A small camera has to look level at the centre of a slanted mirror inside a closed, dark box on a laser marking head. The box is 85 mm high inside, the mirror's centre is at half that height, and the camera's optical axis runs 14.5 mm above its base. The camera is 29 mm wide and 42 mm long, weighs 150 g, gives off 3 W, and has two M3 threads in its base, 18 mm apart along its length. The part stands between box floor and camera; stray laser light must not bounce off it. Sixty are needed a year.

Half of 85 mm is 42.5, and the camera's axis takes 14.5 of it, so the riser is 28 mm high. That is its one important size.

A plain block is enough: 20 by 30 mm in plan, which stays inside the camera's outline and still gives it a broad seat. Two 3.4 mm holes, 18 mm apart, run right through, so long screws from under the box floor can clamp floor, riser and camera together. No threads are cut in the block.

I use 6061-T6, sawn from flat bar and drilled. A printed plastic block would hold the weight but keep the camera warm. Through aluminium, 3 W over 28 mm of height and about 580 mm² costs less than 1 K. Black anodising keeps down reflections.

The model, in CadQuery:

```python
"""Camera riser. ."""

import cadquery as cq

CLEAR = {3: 3.4, 4: 4.5, 5: 5.5, 6: 6.6, 8: 9}
BOX_H = 94
BOX_TOP_T = 6
BOX_FLOOR_T = 3
BOX_IN_H = BOX_H - BOX_TOP_T - BOX_FLOOR_T
CAMERA = 29
CAMERA_SCREW = 9
RISER_H = (BOX_IN_H - CAMERA) / 2


riser = (
    cq.Workplane("XY")
    .rect(20, 30)
    .extrude(RISER_H)
    .faces(">Z")
    .workplane(origin=(0, 0, RISER_H))
    .pushPoints([(0, -CAMERA_SCREW), (0, CAMERA_SCREW)])
    .hole(CLEAR[3])
)

result = riser
```
